Rain must not enter where a switch box is screwed to the flat rear plate of an actuator. Please design the seal between them.

Take the centre of the switch's round housing as datum. The housing is 120 mm across and passes from the plate into the box through a 122 mm hole. Four M10 screws stand at 92 mm to each side and 50 mm above and below. Each clamps on a steel spacer, 16 mm outside and 5 mm long, which sets the gap between the faces.

The box's front face reaches 75 mm below the datum, 150 mm above it and 137 mm to each side. The faces are painted and not machined. The spacers should stay put while the screws go in. Two seals a year.

Painted, unmachined faces need a soft seal, so I use closed-cell EPDM foam, which does not soak up water. The sheet is 7 mm thick. The spacers stop it at 5 mm, a squeeze of 29 percent, however hard the screws are tightened.

The outline is 230 × 146 mm with 10 mm corners. Its lower edge lies 73 mm below the centre, just inside the box's edge. The middle hole is 122 mm, like the box's own. That leaves 12 mm of foam at the narrowest place, above and below, and about 15 mm outside each screw.

The four screw holes are 15.4 mm, slightly smaller than the 16 mm spacers. The foam grips them, so they cannot drop out during assembly.

A laser cuts the outline and all holes from sheet in one run, with no die to pay for at this quantity.

The model, in build123d:

```python
"""Box gasket."""

from build123d import *

BOX_HOLES = [(y, z) for y in (-92, 92) for z in (-50, 50)]
GASKET_T = 7
BOX_GASKET = (230, 146)
BOX_SPACER = (16, 10.5)
SPACER_GRIP = 0.96  # the foam's holes are this much of the spacers' size, and keep them while the screws go in
BRACKET_WAY = 122
CUT = Mode.SUBTRACT

with BuildPart() as gasket:
    with BuildSketch():
        RectangleRounded(*BOX_GASKET, 10)
        Circle(BRACKET_WAY / 2, mode=CUT)
        with Locations(*BOX_HOLES):
            Circle(SPACER_GRIP * BOX_SPACER[0] / 2, mode=CUT)
    extrude(amount=GASKET_T)

result = gasket.part
```
